Under a survey drone a parachute is shut in by a formed plastic lid, 160 mm wide, 165 mm long and only 1 mm thick, which needs stiffening against the packed canopy and a way to hook on at the rear and be latched at the front. With y measured aft from the nose, the lid runs from 163 to 328 and closes the parachute's bay from below. The bay is one sintered piece, 156 mm wide between its side walls; inside, its front wall is at 166 and its rear wall at 329.5, with a notch 24.6 mm wide for the hook. Behind the lid the hull's edge begins at 329.4, and a 1.4 mm flange of the bay is bonded inside it, from 329.5. A servo arm outside the belly turns about y 156 on the centreline, passes 0.8 mm clear of the skin and holds the lid at a radius of 14 mm; once it swings aside, the lid must tip, fly off and pull the canopy out by a 1.5 mm cord. The yearly need is 150.

The lid needs ribs, a hook, a latch point and a cord eye, all on a curved sheet. I put them into one frame of sintered PA12 and glue it inside.

Three cross ribs, 1.6 mm thick and 5 mm high, stand 60 mm apart. They are 152 mm long, so they clear the bay walls by 2 mm a side. A spine 8 mm high joins them and runs from the latch point to the cord's eye, which has a 2.8 mm hole.

At the rear a lip, 24 mm wide and 2 mm thick, reaches 5.6 mm over the hull's edge with 0.2 mm above the flange. It has no pin, so the lid can tip and slip out.

At the front a 5 mm boss comes through the lid. Its end is a cone 0.8 mm high, which fills the gap to the arm and lets the arm ride up as it closes.

Lengthwise the frame needs play. The 7 mm pad round the boss stands 0.3 mm behind the bay's front wall, and the lip's foot, the part glued to the lid, ends at 328, level with the lid. A foot that ran on to 329.3, 0.2 mm short of the flange, would leave 0.5 mm in all over 163 mm, where sintering may put frame and bay out by 0.3%, or 0.5 mm, each; the lid could wedge and keep the canopy in. With the shorter foot the lid can shift 1.4 mm aft, until it meets the hull's edge. That makes 1.7 mm in all, of which 0.7 mm is left when both pieces are out the wrong way.

The model, in CadQuery:

```python
"""Lid frame. Stiffens the lid, and hooks its rear over the hull's edge. Unlatched, the lid tips into the airflow, slips out, and draws the canopy by this eye."""

import cadquery as cq

LEFT, RIGHT = 1, -1
CHORD_STATIONS = (0, 0.08, 0.25, 0.5, 0.78, 1)
BODY_ROWS = [
    (0, 2, 483, 116.5, (104, 93, 72, 72, 80, 95), (132, 175, 196, 192, 173, 140)),
    (22, 3, 484, 116.5, (105, 94, 72, 73, 82, 96), (131, 174, 195, 191, 172, 139)),
    (40, 9, 471, 116.5, (106, 94, 73, 77, 92, 115), (130, 172, 194, 187, 165, 119)),
    (62, 29, 463, 116.5, (107, 93, 77, 86, 102, 115), (129, 166, 186, 173, 147, 119)),
    (84, 58, 455, 116.5, (109, 97, 90, 97, 106, 115), (127, 154, 166, 154, 136, 119)),
    (104, 90, 448, 117, (111, 104, 100, 101, 108, 115), (124, 140, 150, 143, 130, 119)),
    (124, 122, 444, 117, (113, 108, 103, 103, 108, 115), (122, 136, 145, 139, 127, 119)),
]
WING_ROWS = [
    (150, 150, 457, 118, 116.5, 11.5, 22),
    (190, 181, 470, 118.5, 117.5, 11, 16),
    (240, 215, 487, 119, 118.5, 10.5, 13.5),
    (310, 246, 510, 119.5, 119.5, 10.5, 12.5),
    (390, 280, 536, 120, 120, 10.5, 11.5),
    (470, 315, 562, 120.5, 121, 9.5, 10.5),
    (540, 344, 585, 121, 122, 9, 10),
    (585, 367, 600, 122, 123, 8.5, 9),
    (620, 399, 612, 123.5, 124, 8, 7.5),
    (650, 442, 621, 125.5, 126, 7, 6.5),
    (673, 494, 621, 130, 130, 4.5, 4.5),
    (686, 544, 610, 133, 133, 3, 3),
    (690, 574, 597, 135, 135, 2, 2),
]
AIRFOIL_BELOW = (0.4, 0.85, 1.05, 1.02, 0.85, 0)
AIRFOIL_ABOVE = (0.28, 0.77, 0.93, 0.59, 0.18, 0)  # reflexed, so that the aircraft cruises with its elevons near neutral
WING_EDGE = 3  # thickness of the trailing edge
TAIL_U = 12
BODY_STATIONS = [k / 2 for k in range(15)]
WALL = 1
BOND = 0.2  # glue line, and the play of sintered pieces
LIP_W, LIP_T, LIP_Y, LIP_EYE = 24, 2, (312, 335), (317, 84)
LID_RIB_YS, LID_RIB_T, LID_RIB_H, LID_SPINE_H = (177, 237, 297), 1.6, 5, 8
LATCH_Y = 156
LATCH_Z = 79.1
STRIKE_R, STRIKE_D, STRIKE_H = 14, 5, 0.8  # the boss on which the arm rides up, clear of hull and lid
LATCH_LEAN = 1.6  # the slope of the belly, so that the arm runs parallel to the lid
FLOOR_Z = 109
BAY_HALF = 78
LID_REAR = 328  # the lip's foot ends here too, so that the lid can't wedge in the bay
BAY_FLANGE = 1.4
ARM_Z = 6.5


def faired(points, s):
    """The point at s of the cubic B-spline that these points control; it starts at the first and ends at the last."""
    k = max(min(int(s), len(points) - 2), 0)
    t = s - k
    padded = [[2 * a - b for a, b in zip(*points[:2])], *points, [2 * b - a for a, b in zip(*points[-2:])]]
    weights = ((1 - t) ** 3, 3 * t**3 - 6 * t**2 + 4, -3 * t**3 + 3 * t**2 + 3 * t + 1, t**3)
    return tuple(sum(v * w for v, w in zip(values, weights)) / 6 for values in zip(*padded[k:k + 4]))


def loft_net():
    """Control points of the half span, one list for each place round the section: lower trailing edge, nose, upper trailing edge."""
    rows = list(BODY_ROWS)
    for x, front, rear, z_front, z_rear, below, above in WING_ROWS:
        low = [z_front + (z_rear - z_front - WING_EDGE / 2) * t - below * f for t, f in zip(CHORD_STATIONS, AIRFOIL_BELOW)]
        high = [z_front + (z_rear - z_front + WING_EDGE / 2) * t + above * f for t, f in zip(CHORD_STATIONS, AIRFOIL_ABOVE)]
        rows.append((x, front, rear, z_front, low, high))
    rows = [(-row[0], *row[1:]) for row in rows[2:0:-1]] + rows
    shares = (*CHORD_STATIONS[::-1], 0, *CHORD_STATIONS)
    return list(zip(*([(x, front + (rear - front) * t, z) for t, z in zip(shares, (*low[::-1], nose, *high))] for x, front, rear, nose, low, high in rows)))


LOFT_NET = loft_net()


def rib_line(s):
    return [faired(line, s + 2) for line in LOFT_NET]


def skin(s, u):
    """The point of the skin at row s and place u round the section, and the outward normal there."""
    at = lambda ds, du: cq.Vector(faired(rib_line(s + ds), u + du))
    return at(0, 0), (at(0.01, 0) - at(-0.01, 0)).cross(at(0, 0.01) - at(0, -0.01)).normalized()


def inner_point(s, u, depth):
    """The point that lies depth inside the skin, in the plane of its row."""
    point, normal = skin(s, u)
    across = cq.Vector(0, normal.y, normal.z)
    return point - across * (depth / across.Length**2)


def inner_section(s, depth, side=LEFT):
    """The section at row s, depth inside the skin. It runs out past the trailing edge, and leaves the shell open there."""
    places = [k / 2 for k in range(2 * TAIL_U + 1)]
    places[0], places[-1] = -0.02, TAIL_U + 0.02
    points = [flipped(inner_point(s, u, depth), side) for u in places]
    return cq.Wire.assembleEdges([cq.Edge.makeSpline(points, parameters=places), cq.Edge.makeLine(points[-1], points[0])])


def body_loft(depth):
    return cq.Solid.makeLoft([inner_section(s, depth, RIGHT) for s in BODY_STATIONS[:0:-1]] + [inner_section(s, depth) for s in BODY_STATIONS])


def flipped(vector, side):
    return cq.Vector(side * vector.x, vector.y, vector.z)


INSIDE = body_loft(WALL + BOND)


def room(lift=0):
    """What bonded pieces may fill inside the shells."""
    return INSIDE.moved(cq.Location((0, 0, lift)))


def block(x, y, z):
    """A box between two values on each axis."""
    return cq.Workplane("XY").box(x[1] - x[0], y[1] - y[0], z[1] - z[0], centered=False).translate((x[0], y[0], z[0]))


def about(middle, width):
    return middle - width / 2, middle + width / 2


LATCH_SERVO = cq.Plane(cq.Location((0, LATCH_Y, LATCH_Z), (180 - LATCH_LEAN, 0, 0)))
# The tip of the boss that lies on the latch arm
STRIKE_TIP = LATCH_SERVO.toWorldCoords((0, -STRIKE_R, ARM_Z - BOND / 4))


def lid_ribs():
    """The cross ribs and the spine that stand on the inside of the lid."""
    cross = (
        cq.Workplane("XY")
        .pushPoints([(0, y) for y in LID_RIB_YS])
        .rect(2 * (BAY_HALF - 2), LID_RIB_T)
        .extrude(FLOOR_Z)
        .cut(room(LID_RIB_H))
    )
    spine = (
        block(about(0, LID_RIB_T), (STRIKE_TIP.y, LIP_EYE[0]), (0, FLOOR_Z))
        .union(cq.Workplane("XY").center(0, STRIKE_TIP.y).circle(STRIKE_D / 2 + 1).extrude(FLOOR_Z))
        .cut(room(LID_SPINE_H))
    )
    return cross.union(spine)


r = STRIKE_D / 2
eye = cq.Workplane("YZ").center(*LIP_EYE)
strike = (
    cq.Workplane(cq.Plane(STRIKE_TIP, xDir=(1, 0, 0), normal=-LATCH_SERVO.yDir))
    .polyline([(0, 0), (r / 3, 0), (r, -STRIKE_H), (r, -STRIKE_H - 3), (0, -STRIKE_H - 3)])
    .close()
    .revolve(360, (0, 0), (0, 1))
)
frame = (
    block(about(0, LIP_W), LIP_Y, (0, FLOOR_Z))
    .intersect(cq.Workplane(obj=room(BAY_FLANGE + BOND)))
    .union(block(about(0, LIP_W), (LIP_Y[0], LID_REAR), (0, FLOOR_Z)))
    .cut(room(BAY_FLANGE + BOND + LIP_T))
    .union(lid_ribs())
    .union(eye.circle(3.5).extrude(1.5, both=True))
    .cut(eye.circle(1.4).extrude(1.5, both=True, combine=False))
    .intersect(cq.Workplane(obj=room()))
    .union(strike)
)

result = frame
```
